A toy robot's right forearm ends in a green ornamental blade, and a child may pull its tip downward with 90 N without it coming off. The forearm closes round it from front and back: measured from the wrist screw's axis, two bosses meet in the middle plane, 4.4 mm across in front and 6.8 mm behind, ribs below them stand 3.2 mm apart, and the forearm ends 15.5 mm down with a slot 19.4 mm wide and 2.5 mm thick. It may hang to 45 mm below the screw, must have no sharp point or edge, keeps its colour for life, and is needed 100,000 times a year.

The two bosses already clamp the wrist, so the blade hangs on them and needs no fastener of its own. Its hole is stepped to suit them, 4.6 mm in the front half and 7.0 mm in the rear. Beside the hole a 10 mm tang keeps about 9.4 mm², so 90 N gives under 10 MPa, which ABS bears easily.

The blade is 2.4 mm thick, 0.05 mm clear of the slot on each face, and widens to 19.2 mm below the tang, so the slot also keeps it from swinging. A panel stands 0.6 mm proud on each face. It begins 17 mm below the screw, outside the forearm, where the slot no longer limits the thickness.

Green ABS is injection moulded and parted in the middle plane. The flanks slope 12 degrees to either side, which gives the look of an edge but leaves it obtuse. The tip is cut off blunt and rounded. The gate is on the hidden tang.

CAD program (build123d, mm):

```python
"""Blade. The origin is at the elbow, 39.5 mm above the wrist screw's axis, which runs along y; z points up the forearm and -y to the front."""

import math
from build123d import *

FRONT, REAR = -1, 1
DRAFT = 0.7
BOSS_D = 4.4
WELL_BOSS_D = 6.8
BLADE = [(1.6, -81), (9.1, -72.5), (9.6, -52), (9.6, -47), (5, -44), (5, -34.5)]
BLADE_PANEL = [(1.2, -79.8), (7.3, -72.3), (7.3, -65.5), (3.4, -62.5), (3.4, -56.5)]
BLADE_T, BLADE_PANEL_H = 2.4, 0.6
WRIST_SCREW_Z = -39.5


def point(axes, *values):
    return Vector(*(values[axes.index(a)] for a in "xyz"))


def across(pull):
    """The two axes of an outline that is drawn square to the pull, and the pull."""
    return "xyz".replace(pull, "") + pull


def both_sides(half):
    """A whole outline from the half of it that lies at +x."""
    return [*half, *[(-p[0], *p[1:]) for p in half[::-1]]]


def grown(outline, by):
    """An outline whose sides are moved outward."""
    turn = math.copysign(1, sum(p[0] * q[1] - p[1] * q[0] for p, q in zip(outline, outline[1:] + outline[:1])))
    normal = lambda p, q: (turn * (q[1] - p[1]) / math.dist(p, q), turn * (p[0] - q[0]) / math.dist(p, q))
    out = []
    for o, p, q in zip(outline[-1:] + outline[:-1], outline, outline[1:] + outline[:1]):
        m, n = normal(o, p), normal(p, q)
        k = by / (1 + m[0] * n[0] + m[1] * n[1])
        out.append((p[0] + k * (m[0] + n[0]), p[1] + k * (m[1] + n[1])))
    return out


def contour(pull, outline, level, radius):
    spots = [point(across(pull), *p, level) for p in outline]
    if not radius:
        return Wire.make_polygon(spots)
    corners = []
    for o, p, q in zip(spots[-1:] + spots[:-1], spots, spots[1:] + spots[:1]):
        u, v = (o - p).normalized(), (q - p).normalized()
        half = math.radians(u.get_angle(v)) / 2
        leg = min(radius / math.tan(half), 0.45 * (o - p).length, 0.45 * (q - p).length)
        corners.append((p + u * leg, p + (u + v).normalized() * leg * (1 - math.sin(half)) / math.cos(half), p + v * leg))
    return Wire([e for c, d in zip(corners, corners[1:] + corners[:1]) for e in (Edge.make_three_point_arc(*c), Edge.make_line(c[2], d[0]))])


def prism(pull, outline, start, end, draft=DRAFT, radius=0, true_at=None):
    """An extrusion along the pull that narrows from start to end by draft, or widens if this is negative."""
    taper = math.tan(math.radians(draft)) * math.copysign(1, end - start)
    true_at = start if true_at is None else true_at
    return Solid.make_loft([contour(pull, grown(outline, (true_at - level) * taper), level, radius) for level in (start, end)], ruled=True)


def turned(axis, at, profile, way=1):
    """A solid of revolution about an axis through at; the profile is (along, radius)."""
    spots = [(profile[0][0], 0)] * bool(profile[0][1]) + list(profile) + [(profile[-1][0], 0)] * bool(profile[-1][1])
    face = Face(Wire.make_polygon([point(across(axis), at[0] + 0.6 * r, at[1] + 0.8 * r, way * a) for a, r in spots]))
    return Solid.revolve(face, 360, Axis(point(across(axis), *at, 0), point(across(axis), 0, 0, 1)))


def tang_hole():
    """The stepped hole by which the blade hangs on the wrist screw's bosses."""
    return turned("y", (0, WRIST_SCREW_Z), [(-5, BOSS_D / 2 + 0.18), (0, BOSS_D / 2 + 0.12), (0, WELL_BOSS_D / 2 + 0.12), (5, WELL_BOSS_D / 2 + 0.18)])


with BuildPart() as blade:
    for side in (FRONT, REAR):
        add(prism("y", both_sides(BLADE), 0, side * BLADE_T / 2, 12, 1.6))
        add(prism("y", both_sides(BLADE_PANEL), side * (BLADE_T / 2 - 0.1), side * (BLADE_T / 2 + BLADE_PANEL_H), 25, 0.8))
    add(tang_hole(), mode=Mode.SUBTRACT)

result = blade.part
```
